We need the hinged lid over the dust bin of a round robot vacuum cleaner, 100,000 a year. Datum: robot centre at floor level, y rearward, z up.

It continues a fixed glossy panel of radius 152 whose front edge is at y 24.3 and whose top is at z 70.5. The foot of that edge is bevelled by 0.8 mm, as room for the lid's tail to swing. The deck at z 68.3 carries it, but is open over the bin, over the wheel arches (from y −15.5 back, out to x ±140) and behind y 12. It turns on two 2 mm pins, 14 long, at y 19.4, z 66.3, held in blocks 6 wide at x ±143. It opens 100 degrees and then leans on the panel's edge.

Under it, the bin's cover reaches z 68.0 within x ±99. The wheel arches, x ±105 to ±135, reach z 68 at y 0, 65.6 at y 13 and 61.9 at y 20. A 6 × 3 magnet, top at z 64.7, sits in a 9.6 mm recess at (0, −143); the lid carries its partner. Opened daily.

This is the face that the owner sees, so I mould it in gloss PC from a polished cavity and gate it on the straight edge, which the seam hides. The plate is 2 mm thick, z 68.5 to 70.5, which leaves 0.5 mm over the bin's cover. It ends at y 23.5, so the seam is 0.8 mm.

Each hinge block sits between two lugs 3.6 mm wide, with 0.5 mm of play a side. Their 2.1 mm holes run on the fixed pins. Solid lugs would be 1.8 times as thick as the plate, and would leave sink marks in the gloss above them. So each is cored from below, up to the plate (in the inner lugs up to the thicker strip that crosses them, 1 mm lower), with a slot 1.6 mm wide at its mouth, which leaves two walls of about 1 mm, half the plate's thickness. Where the open lid leans on the panel, two strips 38 mm wide are 1 mm thicker; they ramp in from y 2 to y 13 to clear the wheel arches. They end at y 22.5, 1 mm short of the plate. At 100 degrees the lid's tail has swung down beside the arches: strips as long as the plate would come within 0.03 mm of them, and might land there before the lid leans on the panel. With the shorter strips the plate's own lower edge comes nearest, and clears the arches by 0.4 mm.

The magnet sits in a cup that ends at z 65.1, 0.4 mm from its partner, so the two pull without touching. Two pads 0.2 mm high at (±60, −125) carry the front on the deck. The top edge has a 1.2 mm radius.

The model, in build123d:

```python
"""Lid."""

import math
from build123d import *

DRAFT = 0.7
DECK_Z = 68.3
PANEL_R, TOP_Z, PANEL_EDGE = 152, 70.5, 1.2
LID_UNDER = 68.5
LID_Y = 23.5
HINGE_X = 143
HINGE_Y = 19.4
HINGE_Z = 66.3
HINGE_W = 6
LUG_W = 3.6
LUG_CORE = 1.6  # slot in each lug, against sink marks
LUG_PLAY = 0.5
DOUBLER_W = 38
DOUBLER_Y = 22.5  # rear end, clear of the wheel arches when the lid is open
HINGE_BORE = 2.1
MAGNET_AT, MAGNET_Z = (0, -143), 64.7  # lid catch
CUT, KEEP = Mode.SUBTRACT, Mode.INTERSECT
ORIGIN = [(0, 0)]


def both_sides(points):
    return [(s * x, y) for s in (-1, 1) for x, y in points]


def rect(x0, x1, y0, y1, r=0):
    with BuildSketch() as sketch:
        with Locations(((x0 + x1) / 2, (y0 + y1) / 2)):
            RectangleRounded(abs(x1 - x0), abs(y1 - y0), r) if r else Rectangle(abs(x1 - x0), abs(y1 - y0))
    return sketch.sketch


def poly(*corners):
    """Corners are (x, y) or (x, y, radius)."""
    points = [corner[:2] for corner in corners]
    twice_area = sum(a[0] * b[1] - a[1] * b[0] for a, b in zip(points, points[1:] + points[:1]))
    with BuildSketch() as sketch:
        Polygon(*(points if twice_area > 0 else points[::-1]), align=None)
        for x, y, *r in corners:
            if r:
                fillet(sketch.vertices().sort_by_distance((x, y, 0))[0], *r)
    return sketch.sketch


def prism(sketch, z0, z1, draft=DRAFT, on=Plane.XY):
    """The sketch at z0, drawn out to z1 and narrowing by the draft on its way."""
    face = sketch.faces()[0]
    face, way = face if face.normal_at().Z > 0 else -face, Vector(0, 0, abs(z1 - z0))
    solid = Solid.extrude_taper(face, way, draft) if draft else Solid.extrude(face, way)
    return (solid if z1 > z0 else solid.mirror(Plane.XY)).moved(on.location * Pos(0, 0, z0))


def revolved(profile):
    """The profile (r, z) turned about z."""
    return Solid.revolve(poly(*profile).face().moved(Plane.XZ.location), 360, Axis.Z)


def pad(sketch, z0, z1, draft=DRAFT, mode=Mode.ADD, at=ORIGIN, on=Plane.XY):
    solid = prism(sketch, z0, z1, draft, on)
    with Locations(*at):
        add(solid, mode=mode)


def turned(profile, mode=Mode.ADD, at=ORIGIN):
    solid = revolved(profile)
    with Locations(*at):
        add(solid, mode=mode)


def post(d, root, tip, at=ORIGIN, draft=DRAFT, mode=Mode.ADD):
    """A round boss, d across at its tip and wider by the draft at its root."""
    turned([(0, root), (d / 2 + abs(tip - root) * math.tan(math.radians(draft)), root), (d / 2, tip), (0, tip)], mode, at)


def hole(d, mouth, end, at=ORIGIN, draft=0, lead=0):
    """A hole, d across at its end, with a lead-in chamfer at its mouth."""
    r, way = d / 2 + abs(end - mouth) * math.tan(math.radians(draft)), math.copysign(lead, end - mouth)
    turned([(0, mouth), *[(r + lead, mouth)] * bool(lead), (r, mouth + way), (d / 2, end), (0, end)], CUT, at)


def across(r, y, z, x0, x1):
    """A cylinder along x."""
    return Solid.make_cylinder(r, abs(x1 - x0), Plane((min(x0, x1), y, z), z_dir=(1, 0, 0)))


LID_LUGS = both_sides([(HINGE_X + s * ((HINGE_W + LUG_W) / 2 + LUG_PLAY), 0) for s in (-1, 1)])

with BuildPart() as lid:
    post(2 * PANEL_R, LID_UNDER, TOP_Z, draft=0)
    pad(rect(-200, 200, -200, LID_Y), LID_UNDER, TOP_Z, 0, KEEP)
    fillet(lid.edges().group_by(Axis.Z)[-1], PANEL_EDGE)
    # hinge lugs, rests and the magnet's cup
    pad(poly((HINGE_Y - 3, LID_UNDER), (HINGE_Y - 2.3, HINGE_Z - 1.3), (HINGE_Y - 1.2, HINGE_Z - 2.4), (HINGE_Y + 1.2, HINGE_Z - 2.4), (HINGE_Y + 2.4, HINGE_Z - 1.2), (HINGE_Y + 3, LID_UNDER)),
        -LUG_W / 2, LUG_W / 2, 0, at=LID_LUGS, on=Plane.YZ)
    pad(rect(-LUG_CORE / 2, LUG_CORE / 2, HINGE_Y - 4, HINGE_Y + 4), HINGE_Z - 2.4, LID_UNDER, mode=CUT, at=LID_LUGS)  # leaves two thin walls
    doubler = poly((2, LID_UNDER), (13, LID_UNDER - 1), (DOUBLER_Y, LID_UNDER - 1), (DOUBLER_Y, LID_UNDER))  # thicker where the open lid leans on the panel
    pad(doubler, -DOUBLER_W / 2, DOUBLER_W / 2, 0, at=both_sides([(HINGE_X - (HINGE_W + DOUBLER_W) / 2 - LUG_PLAY, 0)]), on=Plane.YZ)
    add([across(HINGE_BORE / 2, HINGE_Y, HINGE_Z, s * (HINGE_X - 8), s * (HINGE_X + 8)) for s in (-1, 1)], mode=CUT)
    post(6, LID_UNDER, DECK_Z, both_sides([(60, -125)]), 0)
    post(8.6, LID_UNDER, MAGNET_Z + 0.4, [MAGNET_AT], 2)
    hole(6.05, MAGNET_Z + 0.4, MAGNET_Z + 3.4, [MAGNET_AT])

result = lid.part
```
